This part wraps the right thigh in a leg brace and spreads the push of a steel bar over the leg. Each follows one wearer's scan, 100 a year. Measured from the knee axis, the bar, 16 mm wide and 5 thick, starts 15 mm ahead and 9 above, leans back 5 degrees, and carries a band round the back of the thigh 250 mm up, which presses with 330 N. A joint socket up to 23.5 mm wide, 24 long and 10.4 thick slides onto the bar from below and takes two screws from the leg side, 9.5 and 19 mm up the bar. The joint's cover reaches 28.5 mm ahead of the axis, 16.4 behind, 19.7 above and 36.3 below, and must clear the part from straight to 115 degrees of bend. A webbing strap, 38 x 1.5 mm, closes the cuff about 265 mm up. Felt of 2 mm lies between part and leg, and sweat gets everywhere.

Every leg differs, so a mould would serve once. I sinter the shell in PA12 from the scan and paint it. The steel carries the bending, so the wall can be 1.5 mm over most of the thigh. It gains up to 7.2 mm over the steel band and 4.5 mm round the end of the strap.

Bar and band lie in a groove that opens to the liner, with 0.2 mm for epoxy, and more at the band's edges and along the bar's front edge, where the groove slants 35 degrees to let both in and the gap grows to 3.8 mm. They go in from inside. The leg presses the band itself into the groove, but its push on the shell beside the band pulls on the epoxy: at most 330 N on about 1800 mm², or 0.2 MPa, which epoxy on PA12 holds many times over. An 8 mm wide slot in the inner wall lets a driver reach the two joint screws. The lower edge is cut to the cover's outline plus 0.6 mm, both for the straight knee and for full bend.

One end of the strap is bonded 20 mm deep in a pocket. The other turns back round a flat post, 12 x 3 mm, printed with the shell between two cheeks. A window opens the rear of the cuff.

The model, in build123d:

```python
"""Thigh shell, drawn where it is worn on a right leg: x forward, y toward the other leg, z up.

The knee axis runs along y through KNEE_AT, 16 behind the origin and 500 above it.
The joint's cover and the bar's seat are drawn round that axis: x forward, y up, z outward.
"""

import functools
import math
from bisect import bisect
from build123d import *

SYSTEM = 16  # width of the bar seats, and how far the knee axis lies behind the bar line
KNEE_AT = (-SYSTEM, -57, 500)
ANKLE_AT = (0, -40, 80)
KNEE_STOP, KNEE_FLEXION = 5, 115
ANKLE_LEAN = 5
SEAT_WIDE, SEAT_LONG, SEAT_FLOOR, SEAT_TOP = 21, 24, 5.4, 10.4  # the last two are levels outward from the joint's back face
THIGH_HOLES = (9.5, 19)
DRIVER_D = 8
BUTTRESS, BUTTRESS_TOP = 2.5, 9
THIGH_BUTTRESS = (-1, 14)
ANCHOR_THICK, ANCHOR_PLAY, ANCHOR_BEND_R = 5, 0.05, 10
THIGH_ROOT = 100
THIGH_SPLAY = 6.3
THIGH_BAND = ((-22, 244), 184, [(0, 16), (70, 9), (130, 7)], [(4, 68, 90), (19, 68, 14), (1, 0, 0)])
THIGH_GUSSET = 12
GROOVE_SLANT, GROOVE_DEEP, GROOVE_WAY = 35, 22, 20.5  # an anchor goes the last of its way on a slant, so that upright and band enter their grooves together
THIGH_SEAT = Rot(0, 0, KNEE_STOP) * Pos(SYSTEM, 7.5)
SHANK_SEAT = Pos(SYSTEM, -30.5) * Rot(0, 0, 180)
ANKLE_SEAT = Pos(0, 30.5)
GLUE = 0.2  # gap round what is bonded into a shell; epoxy fills the grooves up to the liner
SIDE_PLAY = 0.03
FRONT, BACK = 28.5, -16.4
DAMPER_X = 24.3
DAMPER_PROUD = 1
STOP_SLOPE = DAMPER_PROUD / DAMPER_X
OVERRUN = math.degrees(math.atan(STOP_SLOPE))
SHANK_STEM = [(5.5, -54.5, 1.5), (26.5, -54.5, 1.5), (26.5, -24.5, 4), (FRONT, -20.5, 4), (FRONT, -FRONT * STOP_SLOPE, 0.5)]
COVER_TOP = 19.7
COVER_CHIN = -24.7
COVER_BOTTOM = -36.3
COVER_INNER = SHANK_STEM[0][0] - SIDE_PLAY  # how far the cover's lower end reaches forward
KNEE_COVER = [(FRONT, COVER_TOP, 17.5), (BACK, COVER_TOP, 15), (BACK, COVER_BOTTOM, 9.5), (COVER_INNER, COVER_BOTTOM, 2.2), (COVER_INNER, COVER_CHIN, 2), (FRONT, COVER_CHIN, 9)]
THIGH_WALL = 1.5
FULLNESS = 2.3  # of the leg's sections; 2 is an ellipse
THIGH = [(465, -50, 62, 52), (510, -58, 64, 54), (545, -65, 63, 55), (587, -75, 61, 58), (640, -91, 56, 64), (675, -101, 51, 69),
         (711, -108, 45, 73), (746, -115, 42, 77), (781, -120, 33, 80), (820, -125, 21, 83), (865, -129, 5, 85)]
SHANK = [(50, -44, 44, 34), (110, -46, 43, 35), (160, -51, 43, 38), (220, -60, 45, 46), (275, -77, 46, 52), (305, -83, 43, 54),
         (340, -84, 44, 56), (400, -76, 43, 57), (425, -68, 44, 56), (446, -60, 52, 54), (510, -50, 53, 53)]
THIGH_RIDGE = [(465, -7, 11, 69.4), (535, -12, 7, 69.4), (556, -12.5, 3, 69.2), (600, -16.5, -2, 69.3), (620, -18, -3, 70.6), (700, -25, -10, 79.4), (752, -30, -17, 85.6), (785, -30, -24, 83),
               (810, -31, -26, 74), (865, -35, -29, 60)]
THIGH_WALLS = [
    ([(540, 0), (556, 1.6), (568, 0.5), (580, 2), (592, 0)], [(60, 0), (100, 1), (185, 1), (230, 0)]),  # the stiffening band above the knee
    ([(740, 0), (752, 4.5), (796, 4.5), (808, 0)], [(0, 0.1), (5, 0), (322, 0), (333, 1), (352, 1), (360, 0.1)]),  # round the end of the strap
    ([(716, 0), (736, 7.2), (754, 7.2), (784, 0)], [(78, 0), (95, 1), (150, 1), (180, 0.87), (208, 0.87), (226, 0)]),  # over the steel band
    ([(700, 0), (730, 0.8), (795, 0.8), (840, 0.2)], [(38, 0), (62, 1), (76, 1), (92, 0)]),  # the front flap tapers from its root, where it bends as the brace is put on
    ([(710, 0), (722, 1.6), (768, 1.6), (780, 0)], [(205, 0), (226, 1), (262, 1), (280, 0)]),  # under the strap's post
]


class Pinked(list):
    """A run of a rim that is cut with pinking shears."""


PINK_PITCH, PINK_DEEP = 4.5, 1.4
FLAP_END = 34  # the thigh's front flap wraps past the middle as far as this
THIGH_OUTER = [[(-134, 748)], [(-116, 778), (-111, 793), (-104, 811), (-91, 825), (-72, 833), (-50, 837), (-27, 836), (-5, 831), (13, 823), (40, 799)],
               [(62, 728), (47, 711), (34, 697), (21, 682), (15, 660), (18, 623), (24, 582), (27, 548), (25, 524), (15, 501)], [(-10, 501)],
               [(-20, 520), (-25, 524), (-33, 532), (-42, 539), (-48, 541)], [(-90, 545)]]
THIGH_INNER = [[(-134, 748)], [(-110, 788), (-96, 790), (-70, 782), (-40, 780), (-16, 777), (0, 760), (18, 728), (32, 700), (34, 680), (27, 648), (25, 620), (29, 593),
                (39, 565), (43, 538), (40, 511), (34, 496), (25, 489), (0, 497), (-20, 516), (-34, 531), (-48, 541)], [(-90, 545)]]
WINDOW = [[(-116, 680), (-105, 702), (-98, 713), (-86, 723), (-71, 726), (-58, 716), (-51, 697), (-43, 656), (-37, 618), (-41, 600), (-57, 590), (-73, 587), (-95, 586)]]
STRAP_THICK, STRAP_DEEP, HOOK_TAPE = 1.5, 20, (40, 25, 3)
POST_LONG, CHEEK, CHEEK_DEEP = 12, 4, 19  # a post stands 6 off the shell, so the tail with its hook tape, 4.5 thick, pulls freely through
THIGH_STRAP = (Pos(0, 0, 765) * Rot(-5, -16, 0), 38, 16, [(39.6, 13), (28, 73, 20), (-35, 88.5, 30), (-66, 84.5)])
KNEE = Plane(KNEE_AT, x_dir=(1, 0, 0), z_dir=(0, -1, 0)).location
UPRIGHT_ANKLE = Plane(ANKLE_AT, x_dir=(1, 0, 0), z_dir=(0, -1, 0)).location
ANKLE = UPRIGHT_ANKLE * Rot(0, 0, ANKLE_LEAN)
SEATS = [KNEE * THIGH_SEAT, KNEE * SHANK_SEAT, ANKLE * ANKLE_SEAT]


def polar(r, degrees, about=(0, 0)):
    return about[0] + r * math.cos(math.radians(degrees)), about[1] + r * math.sin(math.radians(degrees))


def facing_up(edges):
    face = Face(Wire(edges))
    return face if face.normal_at().Z > 0 else -face


def rounded(corners):
    """A face through corners (x, y) or (x, y, radius)."""
    spots, bends = [Vector(c[:2]) for c in corners], []
    for k, (p, c) in enumerate(zip(spots, corners)):
        a, b = (spots[k - 1] - p).normalized(), (spots[(k + 1) % len(spots)] - p).normalized()
        r, half = (c[2] if len(c) > 2 else 0), math.radians(a.get_angle(b)) / 2
        bends.append((p + a * r / math.tan(half), p + (a + b).normalized() * r * (1 / math.sin(half) - 1), p + b * r / math.tan(half)) if r else (p,))
    edges = []
    for bend, onward in zip(bends, bends[1:] + bends[:1]):
        edges += [Edge.make_three_point_arc(*bend)] if len(bend) > 1 else []
        edges += [Edge.make_line(bend[-1], onward[0])] if (bend[-1] - onward[0]).length > 1e-6 else []
    return facing_up(edges)


def rim(runs):
    """A face inside a rim."""
    edges = []
    for run, onward in zip(runs, runs[1:] + runs[:1]):
        if len(run) > 1:
            curve = Edge.make_spline([Vector(p) for p in run])
            if isinstance(run, Pinked):
                count = 2 * round(curve.length / PINK_PITCH)
                teeth = [curve @ (k / count) + (curve % (k / count)).cross(Vector(0, 0, 1)) * (PINK_DEEP * (k % 2 - 0.5) * (0 < k < count)) for k in range(count + 1)]
                edges += [Edge.make_line(a, b) for a, b in zip(teeth, teeth[1:])]
            else:
                edges.append(curve)
        if run[-1] != onward[0]:
            edges.append(Edge.make_line(run[-1], onward[0]))
    return facing_up(edges)


def across(runs, start, end):
    """All that lies inside a rim, from one y to another."""
    return Solid.extrude(Plane.XZ.offset(-start) * rim(runs), (0, end - start, 0))


def cut(*tools):
    add(list(tools), mode=Mode.SUBTRACT)


def between(rows, at):
    """The row at `at`, on curves that pass through the given rows and never overshoot them."""
    k = min(max(bisect([r[0] for r in rows], at) - 1, 0), len(rows) - 2)
    step = rows[k + 1][0] - rows[k][0]
    t = (at - rows[k][0]) / step

    def slope(i, c):
        rates = [(b[c] - a[c]) / (b[0] - a[0]) for a, b in zip(rows[max(i - 1, 0):], rows[max(i - 1, 0) + 1:i + 2])]
        p, q = rates[0], rates[-1]
        return 2 * p * q / (p + q) if p * q > 0 else 0

    return [(1 + 2 * t) * (1 - t) ** 2 * rows[k][c] + t * (1 - t) ** 2 * step * slope(k, c) + t * t * (3 - 2 * t) * rows[k + 1][c] + t * t * (t - 1) * step * slope(k + 1, c)
            for c in range(1, len(rows[0]))]


def full(angle, n):
    c, s = math.cos(angle), math.sin(angle)
    r = (abs(c) ** n + abs(s) ** n) ** (-1 / n)
    return r * c, r * s


def blended(a, b, over):
    """The greater of two numbers, or with a negative blend the lesser, without a crease between them."""
    return (max if over > 0 else min)(a, b) + max(abs(over) - abs(a - b), 0) ** 2 / 4 / over


def leg_rings(rows, step, count):
    """Level sections of a leg model; the points lie closer on the outer side."""
    levels = round((rows[-1][0] - rows[0][0]) / step)
    rings = []
    for k in range(levels + 1):
        z = rows[0][0] + (rows[-1][0] - rows[0][0]) * k / levels
        back, front, half = between(rows, z)
        turns = [2 * math.pi * i / count for i in range(count)]
        spots = [full(math.pi / 2 + t + 0.55 * math.sin(t), FULLNESS) for t in turns]
        rings.append([Vector((back + front) / 2 + u * (front - back) / 2, v * half, z) for u, v in spots])
    return rings


def grown(rings, by):
    """The sections moved out by a wall thickness (a number, or a function of the place), each in its own plane."""
    out = []
    for k, ring in enumerate(rings):
        flat = (ring[len(ring) // 3] - ring[0]).cross(ring[2 * len(ring) // 3] - ring[0]).normalized()
        new = []
        for i, p in enumerate(ring):
            around = ring[(i + 1) % len(ring)] - ring[i - 1]
            onward = rings[min(k + 1, len(rings) - 1)][i] - rings[max(k - 1, 0)][i]
            way = around.cross(flat).normalized()
            new.append(p + way * ((by(p) if callable(by) else by) / max(abs(way.dot(around.cross(onward).normalized())), 0.5)))
        out.append(new)
    return out


def lofted(rings):
    with BuildPart() as body:
        loft([Face(Wire([Edge.make_spline(ring, periodic=True, parameters=list(range(len(ring) + 1)))])) for ring in rings], clean=False)
    return body.part.solid()


def within(rows, at):
    return between(rows, min(max(at, rows[0][0]), rows[-1][0]))[0]


def shell_rings(rows, ridge, thick, walls):
    """The outside of a shell: its wall, the bands and ribs on it, and the ridge blended in."""
    def wall(p):
        back, front, half = between(rows, p.Z)
        angle = math.degrees(math.atan2(-p.Y / half, (2 * p.X - back - front) / (front - back))) % 360
        return thick + sum(within(along, p.Z) * within(around, angle) for along, around in walls)

    def raised(p):
        back, front, top = between(ridge, p.Z)
        crest = top - max(back - p.X, p.X - front, 0) ** 2 / 11
        return p if p.Y > 0 else Vector(p.X, -blended(-p.Y, crest, 6), p.Z)

    return [[raised(p) for p in ring] for ring in grown(leg_rings(rows, 7, 56), wall)]


@functools.cache
def leg(part, inset=0):
    return lofted(grown(leg_rings({"thigh": THIGH, "shank": SHANK}[part], 14, 28), -inset))


def facets(bends, thick, radius):
    """The flat stretches of a bent strip as (from, to, place), from its bends along y as (where, angle)."""
    stretches, start, place = [], -500, Location()
    for at, angle in bends:
        centre, long = thick + radius if angle > 0 else -radius, allowance(angle, thick, radius)
        stretches.append((start, at, place))
        start, place = at + long, place * Pos(0, at, centre) * Rot(angle, 0, 0) * Pos(0, -at - long, -centre)
    return [*stretches, (start, 500, place)]


def allowance(angle, thick, radius):
    return math.radians(abs(angle)) * (radius + 0.43 * thick)


def stretch(flat, start, end):
    return (flat & Face.make_rect(400, end - start).moved(Pos(0, (start + end) / 2))).faces()[0]


def thigh_frame():
    """The thigh anchor's flat as far as the band's root, its bends, and its band."""
    half, (at, way, widths, _) = (SYSTEM - ANCHOR_PLAY) / 2, THIGH_BAND
    root = Pos(*at) * Rot(0, 0, way)
    top, under = (spot(root, 0, side * widths[0][1] / 2)[:2] for side in (-1, 1))
    slope = math.tan(math.radians(way))
    corners = [(-half, 0, 1), (half, 0, 1), (half, top[1] + (half - top[0]) * slope, 2 * THIGH_GUSSET), top, under, (-half, under[1] - (half + under[0]) * slope, THIGH_GUSSET)]
    return rounded(corners), [(THIGH_ROOT, THIGH_SPLAY)], THIGH_BAND


def band_place(flat, bends, band):
    """Where a band starts: x runs along it, y across it, and z away from the leg."""
    return facets(bends, ANCHOR_THICK, ANCHOR_BEND_R)[1][2] * Pos(*band[0]) * Rot(0, 0, band[1])


def band_run(band):
    """The corners of a band's inner face."""
    run, heading, before = [(0, 0)], 0, 0
    for straight, r, angle in band[3]:
        setback = r * math.tan(math.radians(angle / 2))
        run.append((*polar(before + straight + setback, heading, run[-1][:2]), *[r] * bool(r)))
        heading, before = heading - angle, setback
    return run


def band_body(plan, widths, spare=0):
    """A band's shape from above, cut to its tapering width."""
    edge = [(wide / 2 + spare, -depth) for depth, wide in [(-10, widths[0][1]), *widths]]
    with BuildPart() as body:
        extrude(Plane.XZ * rounded(plan), amount=20, both=True)
        extrude(Plane.YZ * rounded([*edge, *((-y, z) for y, z in edge[::-1])]), amount=150, both=True, mode=Mode.INTERSECT)
    return body.part


def way_out(frame):
    """The way that an anchor leaves its groove, in its own coordinates."""
    return Vector(way_of(band_place(*frame) * Rot(0, 180 + GROOVE_SLANT, 0)))


def anchor_groove(seat, frame):
    """Room for an upright and its band, open to the liner."""
    flat, bends, band = frame
    edge = Face(flat.outer_wire().offset_2d(GLUE)) + Face.make_rect(SYSTEM - ANCHOR_PLAY + 2 * GLUE, 6)
    floor = beside(band_run(band), ANCHOR_THICK + GLUE)
    tip = Vector(floor[-1]) + (Vector(floor[-1]) - Vector(floor[-2][:2])).normalized() * GLUE
    run_out = polar(GROOVE_WAY + 1, -90 - GROOVE_SLANT, tuple(tip))
    plan = [(-6, floor[0][1]), *floor[1:-1], tuple(tip)[:2], run_out, polar(15, 206, run_out), (-6, -40)]
    with BuildPart() as groove:
        for start, end, place in facets(bends, ANCHOR_THICK, ANCHOR_BEND_R):
            face = stretch(edge, start - 1, end + 1).moved(place * Pos(0, 0, ANCHOR_THICK + GLUE))
            extrude(face, amount=GROOVE_DEEP, dir=-Vector(way_of(place)))
            extrude(face, amount=GROOVE_DEEP / math.cos(math.radians(GROOVE_SLANT)), dir=way_out(frame))
        add(band_body(plan, [*band[2][:2], band[2][-1]], 1.2).moved(band_place(*frame)))  # it tapers evenly to the tip, so the band slides in
    return groove.part.moved(seat * Pos(0, 0, SEAT_FLOOR))


def seat_room(seat, side=0):
    """Room for a bar seat and its buttress, which slide on along the anchor. It is open to the liner, which is left unglued over the screws."""
    with BuildPart() as room:
        for x, top in ((0, SEAT_TOP), (side * BUTTRESS, BUTTRESS_TOP)):
            with Locations((x, SEAT_LONG + GLUE, top + GLUE)):
                Box(SEAT_WIDE + 2 * GLUE, SEAT_LONG + 12, top + 8, align=(Align.CENTER, Align.MAX, Align.MAX))
    return room.part.moved(seat)


def driver_slot(seat, holes):
    with BuildPart() as slot:
        with BuildSketch(Plane.XY.offset(-20)):
            with Locations((0, sum(holes) / 2)):
                SlotCenterToCenter(holes[1] - holes[0], DRIVER_D, rotation=90)
        extrude(amount=-120)
    return slot.part.moved(seat)


def knee_room(low=-25, flexion=0, gap=0.6):
    """The knee cover's outline, from a level outward, as the thigh finds it at an angle of flexion."""
    return Solid.extrude(Face(rounded(KNEE_COVER).outer_wire().offset_2d(gap)).moved(Pos(0, 0, low)), (0, 0, 50)).moved(KNEE * Rot(0, 0, -flexion))


def beside(run, by):
    """A run of corners (x, y) or (x, y, radius), moved to its left."""
    spots, moved = [Vector(c[:2]) for c in run], []
    for k, (p, c) in enumerate(zip(spots, run)):
        legs = [(b - a).normalized() for a, b in zip(spots[max(k - 1, 0):], spots[max(k - 1, 0) + 1:k + 2])]
        a, b = legs[0], legs[-1]
        q = p + Vector(0, 0, 1).cross(a + b) * (by / (1 + a.dot(b)))
        moved.append((q.X, q.Y, *(r - math.copysign(1, a.cross(b).Z) * by for r in c[2:])))
    return moved


def on_leg(run, k, along, out=0):
    """A place on a strap's leg k: x runs toward the post, y across the strap, and z away from the wearer."""
    a, b = Vector(run[k][:2]), Vector(run[k + 1][:2])
    way = (b - a).normalized()
    return Plane((a if along >= 0 else b) + way * along, x_dir=way, z_dir=way.cross(Vector(0, 0, outward(run) * -1))).offset(out).location


def outward(run):
    """1 if the outside lies to the run's left, else -1."""
    a, b, c = (Vector(p[:2]) for p in run[:3])
    return -math.copysign(1, (b - a).cross(c - b).Z)


def strap_pocket(place, wide, spare, run):
    with BuildPart() as pocket:
        with Locations(on_leg(run, 0, 0) * Pos(-GLUE, 0)):
            Box(STRAP_DEEP + 10, wide + 2 * GLUE, STRAP_THICK + 2 * GLUE, align=(Align.MIN, Align.CENTER, Align.CENTER))
    return pocket.part.moved(place)


def strap_post(place, wide, spare, run):
    """The flat post that a strap turns round, between two cheeks."""
    thick = HOOK_TAPE[2]
    with BuildPart() as post:
        with BuildSketch(Plane.XZ):
            SlotOverall(POST_LONG, thick)
        extrude(amount=wide / 2 + 1, both=True)
        with BuildSketch(Plane.XZ.offset(wide / 2 + 0.5), Plane.XZ.offset(-wide / 2 - 0.5 - CHEEK)):
            half = POST_LONG / 2 + 1
            add(rounded([(-half, thick, 3), (-half - 3, -CHEEK_DEEP), (half + 3, -CHEEK_DEEP), (half, thick, 3)]))
        extrude(amount=CHEEK)
    return post.part.moved(place * on_leg(run, len(run) - 2, -(STRAP_THICK + POST_LONG) / 2, (STRAP_THICK + thick) / 2))


def spot(place, *at):
    return tuple((place * Pos(*at)).position)


def way_of(place):
    return tuple(Plane(place).z_dir)


with BuildPart() as shell:
    add(lofted(shell_rings(THIGH, THIGH_RIDGE, THIGH_WALL, THIGH_WALLS)))
    add(across(THIGH_OUTER, FLAP_END, -120).fuse(across(THIGH_INNER, FLAP_END, 120)), mode=Mode.INTERSECT)
    add(strap_post(*THIGH_STRAP))
    cut(leg("thigh"))
    cut(strap_pocket(*THIGH_STRAP))
    cut(across(WINDOW, -120, 120), knee_room(flexion=-OVERRUN))
    cut(knee_room(-0.5, KNEE_FLEXION + 2))
    cut(seat_room(SEATS[0], THIGH_BUTTRESS[0]), driver_slot(SEATS[0], THIGH_HOLES))
    cut(anchor_groove(SEATS[0], thigh_frame()))

result = shell.part
```
